We need the rear cover of a servo motor, which also holds the rear bearing. Take the joint with the housing as datum, on the shaft axis, distances rearwards, angles seen from behind.

The housing has a 75 mm bore, free along its wall for the first 5 mm of its depth, M3 threads at (±35.5, ±20) and a 2 mm dowel at (20, -35.5). Its outline is 80 mm square, and 10 mm screw heads must pass the corners on a 90 mm circle. Inside the bore, at radius 26 to 34, three phase leads arch up to -3.1; the cover must not touch them.

The bearing, 32 x 9, lies from -5.7 to 3.3. A tapped plate clamps its front face, by three M3 screws from behind at radius 20, at 30, 150 and 270 degrees. The bearing brings 164 N across and 237 N rearwards.

Behind sit an encoder carrier (seat at 6.5, collar 27.85, three M2.5 at radius 20, at 90, 210 and 330 degrees) and a cap (seat at 5, bore 56.2, four M2.5 at radius 34.5 on the diagonals). Both joints must be watertight to IP65. 30,000 a year.

The shield locates the bearing relative to the housing, so spigot and bearing seat are turned in one chucking on an A380 die casting. The spigot has 0.03 mm of play in its bore and a groove for an O-ring.

The bearing rests on a ledge between 32 and 28 mm. That is 188 mm2, so 237 N presses it with only 1.3 MPa. The clamp screws press far harder: at 0.9 N m each pulls with about 0.9 / (0.2 x 0.003) = 1,500 N, so with all three the ledge bears 4,737 / 188 = 25 MPa, still far below the 160 MPa or so at which A380 yields. The hub's front face ends 0.2 mm short of the bearing, so the clamp plate grips the ring and not the casting.

Six bosses at radius 20 alternate between clamp screws and encoder screws. The clamp screws' heads sink 4 mm, which puts them below the encoder carrier's seat.

The same 28 mm bore centres the carrier's collar. A raised deck of 55.95 mm centres the cap, with a face groove round it for a second O-ring. The cap's M2.5 holes lie outside that ring and are blind.

CAD program (CadQuery, mm):

```python
"""Rear shield. z runs rearwards from the motor's mounting face, so the joint with the housing lies at z = 85."""

import math
import cadquery as cq

FRAME = 80
HOUSING_L = 85
SHIELD_T = 5
FLAT_W = 49
RELIEF_D, RELIEF_SLOPE = 79.5, 3  # an ISO 4762 M6 head passes all along
EDGE_R = 1
RELIEF_R = 2
BODY_END = HOUSING_L + SHIELD_T
STOCK = 0.5  # left on faces that are machined
DRAFT_OUT = 2
DRAFT_IN = 3
CAST_R = 1.5
LEAD = 0.5  # lead-in of bores and spigots
REAR_BEARING, REAR_BEARING_Z = (15, 32, 9), 79.3  # bore, outside, width; z of its front face
H6 = 0.01
REAR_SEAT_Z = REAR_BEARING_Z + REAR_BEARING[2]
SPIGOT_D, SPIGOT_L = 75, 5
SHIELD_SCREWS = [(x, y) for x in (-35.5, 35.5) for y in (-20, 20)]
DOWEL_AT = (20, -35.5)
DOWEL_HOLE = 2.1
SHIELD_FLOOR, SHIELD_HUB_D, SPIGOT_BORE = 87, 39, 69
SHOULDER_D = 28  # clears the rear bearing's shield
BOSS_R, BOSS_D = 20, 8
RETAINER_ANGLES = (30, 150, 270)
HUB_FACE_Z = REAR_BEARING_Z + 0.2  # the bearing stands proud, so that the retainer grips it
GROOVE_W = 2
GROOVE_DEPTH = 1.15
SPIGOT_GROOVE_Z = 82
DECK_D, DECK_H = 56, 1.5
DECK_Z = BODY_END + DECK_H
ENCODER_ANGLES = (90, 210, 330)
EAR_R = 34.5
EAR_ANGLES = (45, 135, 225, 315)
METRIC = {2: (0.4, 1.6, 2.4), 2.5: (0.45, 2.05, 2.9), 3: (0.5, 2.5, 3.4), 6: (1, 5, 6.6)}
CAP_THREAD = (5.3, 6.2)
ENCODER_THREAD = (6.5, 8)


def tan(angle):
    return math.tan(math.radians(angle))


def polar(radius, angle):
    return radius * math.cos(math.radians(angle)), radius * math.sin(math.radians(angle))


def turned(corners, angle):
    """Corners (x, y), turned about the axis."""
    cos, sin = polar(1, angle)
    return [(x * cos - y * sin, x * sin + y * cos) for x, y in corners]


def around(corners, count):
    return [corner for k in range(count) for corner in turned(corners, 360 * k / count)]


def both_sides(corners):
    return [(x, -y) for x, y in reversed(corners)] + corners


def revolved(corners):
    """A profile of (radius, z) corners, revolved about z."""
    return cq.Workplane("XZ").polyline(corners).close().revolve(360, (0, 0, 0), (0, 1, 0))


def tapped(size, depths, point=140):
    """The room that a drill leaves below z = 0, and a tap after it."""
    d, (thread_depth, depth) = METRIC[size][1], depths
    return revolved([
        (0, 0), (size / 2, 0), (size / 2, -thread_depth), (d / 2, -thread_depth),
        (d / 2, -depth), (0, -depth - d / 2 * tan(90 - point / 2)),
    ]).val()


def body_outline(relief_d=RELIEF_D, flat_w=FLAT_W):
    """Four flats, and a relief along each corner for the mounting bolts."""
    flank = lambda x: flat_w / 2 + (FRAME / 2 - x) * tan(RELIEF_SLOPE)
    foot = (relief_d / math.sqrt(2) - flank(0)) / (1 - tan(RELIEF_SLOPE))
    corners = around(both_sides([(FRAME / 2, flat_w / 2), (foot, flank(foot))]), 4)
    return (
        cq.Sketch()
        .polygon([*corners, corners[0]])
        .vertices("not(<X or >X or <Y or >Y)")
        .fillet(RELIEF_R)
        .reset()
        .vertices("<X or >X or <Y or >Y")
        .fillet(EDGE_R)
        .reset()
    )


def hub_outline(z):
    """The hub and its six screw bosses at height z, widening towards the floor."""
    grow = (z - HUB_FACE_Z + STOCK) * tan(DRAFT_IN)
    hub_r, boss_r, blend_r = SHIELD_HUB_D / 2 + grow, BOSS_D / 2 - 0.5 + grow, 2 * CAST_R - grow
    to_hub, to_boss = hub_r + blend_r, boss_r + blend_r
    spread = math.degrees(math.acos((to_hub**2 + BOSS_R**2 - to_boss**2) / (2 * to_hub * BOSS_R)))

    def on_boss(angle, side):
        (x, y), (blend_x, blend_y) = polar(BOSS_R, angle), polar(to_hub, angle + side * spread)
        return x + (blend_x - x) * boss_r / to_boss, y + (blend_y - y) * boss_r / to_boss

    outline = cq.Workplane("XY", origin=(0, 0, z)).moveTo(*on_boss(30, -1))
    for a in range(30, 390, 60):
        outline = (
            outline
            .threePointArc(polar(BOSS_R + boss_r, a), on_boss(a, 1))
            .tangentArcPoint(polar(hub_r, a + spread), relative=False)
            .threePointArc(polar(hub_r, a + 30), polar(hub_r, a + 60 - spread))
            .tangentArcPoint(on_boss(a + 60, -1), relative=False)
        )
    return outline.close().val()


SPIGOT_Z = HOUSING_L - SPIGOT_L
SPIGOT_R = SPIGOT_D / 2 - 0.015
DECK_R = DECK_D / 2 - 0.025
REAR_SEAT_R = (REAR_BEARING[1] + H6) / 2
HEAD_SINK_D, HEAD_SINK = 6, 4
SHIELD_PARTING = HOUSING_L - STOCK

# flange, with the spigot in front and the deck behind
shield = (
    cq.Workplane("XY", origin=(0, 0, SHIELD_PARTING))
    .placeSketch(body_outline())
    .extrude(BODY_END - SHIELD_PARTING, taper=DRAFT_OUT)
    .cut(cq.Workplane("XY", origin=(0, 0, SHIELD_PARTING)).rect(2 * FRAME, 2 * FRAME).extrude(STOCK))
    .union(revolved([
        (0, SPIGOT_Z), (SPIGOT_D / 2 - LEAD, SPIGOT_Z), (SPIGOT_R, SPIGOT_Z + LEAD), (SPIGOT_R, SHIELD_FLOOR),
        (DECK_R, SHIELD_FLOOR), (DECK_R, DECK_Z - 0.3), (DECK_D / 2 - 0.325, DECK_Z), (0, DECK_Z),
    ]))
)

# cast pocket, with the hub and the ears in it
pocket = (
    revolved([(0, SPIGOT_Z), (SPIGOT_BORE / 2, SPIGOT_Z), (SPIGOT_BORE / 2 - 0.5, SHIELD_FLOOR), (0, SHIELD_FLOOR)])
    .faces(">Z")
    .edges()
    .fillet(CAST_R)
)
hub = cq.Solid.makeLoft([hub_outline(HUB_FACE_Z), hub_outline(SHIELD_FLOOR + 0.5)], True)
ears = (
    cq.Workplane("XY", origin=(0, 0, SPIGOT_Z + 2))
    .pushPoints([polar(EAR_R - 0.5, a) for a in EAR_ANGLES])
    .eachpoint(cq.Solid.makeCone(2.8, 3.2, SHIELD_FLOOR - SPIGOT_Z - 1.5))
)
reach = BOSS_R + BOSS_D
shield = (
    shield.cut(pocket)
    .union(cq.Workplane(obj=hub))
    .edges(cq.selectors.BoxSelector(
        (-reach, -reach, SHIELD_FLOOR - 0.1), (reach, reach, SHIELD_FLOOR + 0.1), boundingbox=True
    ))
    .fillet(CAST_R)
    .union(ears)
)

# bearing seat and grooves
shield = (
    shield.cut(revolved([
        (0, HUB_FACE_Z), (REAR_SEAT_R + LEAD, HUB_FACE_Z), (REAR_SEAT_R, HUB_FACE_Z + LEAD),
        (REAR_SEAT_R, REAR_SEAT_Z), (SHOULDER_D / 2, REAR_SEAT_Z), (SHOULDER_D / 2, DECK_Z + 1), (0, DECK_Z + 1),
    ]))
    .cut(
        cq.Workplane("XZ")
        .moveTo(SPIGOT_D / 2, SPIGOT_GROOVE_Z)
        .rect(2 * GROOVE_DEPTH, GROOVE_W)
        .revolve(360, (0, 0, 0), (0, 1, 0))
    )
    .cut(
        cq.Workplane("XY", origin=(0, 0, BODY_END - GROOVE_DEPTH))
        .circle(DECK_D / 2 + GROOVE_W)
        .circle(DECK_D / 2)
        .extrude(GROOVE_DEPTH)
    )
)

# holes
rear = cq.Workplane("XY", origin=(0, 0, BODY_END))
deck = cq.Workplane("XY", origin=(0, 0, DECK_Z))
shield = (
    shield.copyWorkplane(rear)
    .pushPoints(SHIELD_SCREWS)
    .hole(METRIC[3][2], SHIELD_T)
    .copyWorkplane(rear)
    .pushPoints([DOWEL_AT])
    .hole(DOWEL_HOLE, SHIELD_T)
    .cut(rear.pushPoints([polar(EAR_R, a) for a in EAR_ANGLES]).eachpoint(tapped(2.5, CAP_THREAD)))
    .cut(deck.pushPoints([polar(BOSS_R, a) for a in ENCODER_ANGLES]).eachpoint(tapped(2.5, ENCODER_THREAD)))
    .copyWorkplane(deck)
    .pushPoints([polar(BOSS_R, a) for a in RETAINER_ANGLES])
    .cboreHole(METRIC[3][2], HEAD_SINK_D, HEAD_SINK)
)

result = shield
```
